Plate across a robot joint's housing: takes heat from the drive board above and carries brake and encoder parts. Datum: the joint's axis; angles from the side port.
- Housing ledge: 111 mm bore, from -124° to 124° only, as the housing's rim slants down behind and the plate overhangs there; M3 threads at radius 48.5 (±36°, ±84°). Two 2 mm dowels at radius 48.5, ±69°; their distance scatters by ±0.09 mm.
- Centre: 18.256 mm seat for a bush that centres an encoder.
- Brake guide: 10 mm press seat, radius 31, 140°. Its 13 mm head lies against the plate's underside. Sideways blows up to 700 N, 9.5 mm below that underside.
- Press-in standoffs, 4.2 mm: four at radius 49, from 45° every 90°; two at 270°, radius 30.8, 9 mm to either side.
- Optical reader: passes through at radius 21.5, 180°; 3.6 × 6.2 mm.
- Wires: a way 12 mm wide, from 35 mm outward at 0°.
- The board lies 6 mm above the plate's underside, with a soft heat pad between.
- 12,000 a year.

Heat and blows both leave through the ledge, so this is one solid plate, 110 mm across and 3.04 mm thick. The brake guide's spigot bears on it with about 700 / (10 × 2.8) = 25 MPa. The blow also tilts the guide: it lands 11 mm below the middle of the plate's thickness, and these 700 × 11 = 7700 Nmm bend the plate round the guide's head with about 3 × 7700 / (π × 6.5 × 3.04²) = 122 MPa. The overhang behind the guide adds something to that. 5052-H32 yields at about 190 MPa, so the plate holds, but with no great reserve. The alloy also conducts well and blanks cleanly. The plate leaves about 3 mm up to the board for the heat pad.

The bush in the middle centres an encoder, so the plate has to lie true. Two tight holes would jam on dowels whose distance scatters. One dowel gets a 2.03 mm hole. The other gets a slot, 2.03 mm wide and 2.5 mm long, that points at the first and takes ±0.24 mm.

The outline, the wire notch and the screw slots, which are open to the edge, are blanked with 1.5 mm corners. The precise holes and the dowel slot are then finished in one set-up on the mill, and tumbling takes off the burrs.

CAD program (FreeCAD, mm):

```python
"""Large heat sink."""

import math
import FreeCAD as App
import Part
from FreeCAD import Vector

PLATE_T, STANDOFF_D = 3.04, 4.2
PLATE_PIN_D = 2
PLATE_PIN_ANGLES = (69, -69)
PLATE_PIN_HOLE, PLATE_PIN_SLOT = PLATE_PIN_D + 0.03, 2.5  # hole of the first dowel; length of the second one's slot, which is as wide
SOLENOID_ANGLE = 140
BRAKE_GUIDE_SEAT = 10
READER_SCREW_Y = 9
MOTOR_READER_ANGLE = 180
CLEARANCE = {2: 2.4, 2.5: 2.9, 3: 3.4, 4: 4.5, 5: 5.5, 6: 6.6}

Z = Vector(0, 0, 1)


def polar(r, degrees):
    return Vector(r * math.cos(math.radians(degrees)), r * math.sin(math.radians(degrees)), 0)


class Size:
    """The sizes of one joint module, and the levels that follow from them. Names in _r are radii."""

    def __init__(self, barrel_r, rim_wall, post_r, post_angles, plate_screw_angles, reader_angle,
                 catch_r, disc_r, bush_r, plate_screw, plate_screw_r, notch, magnet_r):
        self.post_r, self.post_angles = post_r, post_angles
        self.plate_screw_angles, self.reader_angle = plate_screw_angles, reader_angle
        self.catch_r, self.disc_r, self.bush_r = catch_r, disc_r, bush_r
        self.plate_screw, self.plate_screw_r = plate_screw, plate_screw_r
        self.notch = notch
        self.room_r = barrel_r - rim_wall
        self.reader_r = magnet_r + 5.8


LARGE = Size(
    barrel_r=58.5, rim_wall=3,
    post_r=49, post_angles=(45, 135, 225, 315), plate_screw_angles=(36, 84, -36, -84), reader_angle=270,
    catch_r=31,
    disc_r=24, bush_r=18.256 / 2,
    plate_screw=3, plate_screw_r=48.5, notch=(35, 12), magnet_r=25,
)


def brake_place(s):
    return polar(s.catch_r, SOLENOID_ANGLE)


def reader_screw_places(s):
    turn = App.Rotation(Z, s.reader_angle)
    return [turn.multVec(Vector(s.reader_r, y, 0)) for y in (-READER_SCREW_Y, READER_SCREW_Y)]


def motor_reader_place(s):
    return polar(s.disc_r - 2.5, MOTOR_READER_ANGLE)


def notch(s):
    """The wires' way past heat sink and board."""
    floor_x, width = s.notch
    way = Part.makeBox(30, width, PLATE_T, Vector(floor_x, -width / 2, 0))
    return way.makeFillet(2, [e for e in way.Edges if e.BoundBox.ZLength > PLATE_T / 2])


def slot(length, width):
    """A slot along x about the origin; its length is from centre to centre."""
    x, r = length / 2, width / 2
    outline = [
        Part.LineSegment(Vector(-x, -r, 0), Vector(x, -r, 0)),
        Part.Arc(Vector(x, -r, 0), Vector(x + r, 0, 0), Vector(x, r, 0)),
        Part.LineSegment(Vector(x, r, 0), Vector(-x, r, 0)),
        Part.Arc(Vector(-x, r, 0), Vector(-x - r, 0, 0), Vector(-x, -r, 0)),
    ]
    return Part.Face(Part.Wire([g.toShape() for g in outline])).extrude(Vector(0, 0, PLATE_T))


def make_heat_sink(s):
    """One dowel locates it in a hole; the other clocks it in a slot that points at the hole and takes up the scatter of their distance."""
    pin_hole, pin_slot = (polar(s.plate_screw_r, angle) for angle in PLATE_PIN_ANGLES)
    plate_r = s.room_r - 0.5

    cuts = [notch(s), Part.makeCylinder(s.bush_r, PLATE_T)]
    screw_slot = slot(10, CLEARANCE[s.plate_screw]).translated(Vector(s.plate_screw_r + 5, 0, 0))
    cuts += [screw_slot.rotated(Vector(0, 0, 0), Z, angle) for angle in s.plate_screw_angles]
    for place in [polar(s.post_r, angle) for angle in s.post_angles] + reader_screw_places(s):
        cuts.append(Part.makeCylinder(STANDOFF_D / 2, PLATE_T, place))
    cuts.append(Part.makeCylinder(PLATE_PIN_HOLE / 2, PLATE_T, pin_hole))
    cuts.append(slot(PLATE_PIN_SLOT - PLATE_PIN_HOLE, PLATE_PIN_HOLE).rotated(Vector(0, 0, 0), Z, 90).translated(pin_slot))
    cuts.append(Part.makeCylinder(BRAKE_GUIDE_SEAT / 2, PLATE_T, brake_place(s)))
    cuts.append(Part.makeCylinder(3.75, PLATE_T, motor_reader_place(s)))
    plate = Part.makeCylinder(plate_r, PLATE_T).cut(cuts)

    # The corners where the notch and the screw slots run out through the rim
    sharp_corners = [
        e for e in plate.Edges
        if e.BoundBox.ZLength > PLATE_T / 2
        and abs(math.hypot(e.CenterOfMass.x, e.CenterOfMass.y) - plate_r) < 0.01
    ]
    return plate.makeFillet(1.5, sharp_corners)


result = make_heat_sink(LARGE)
Part.show(result)
```
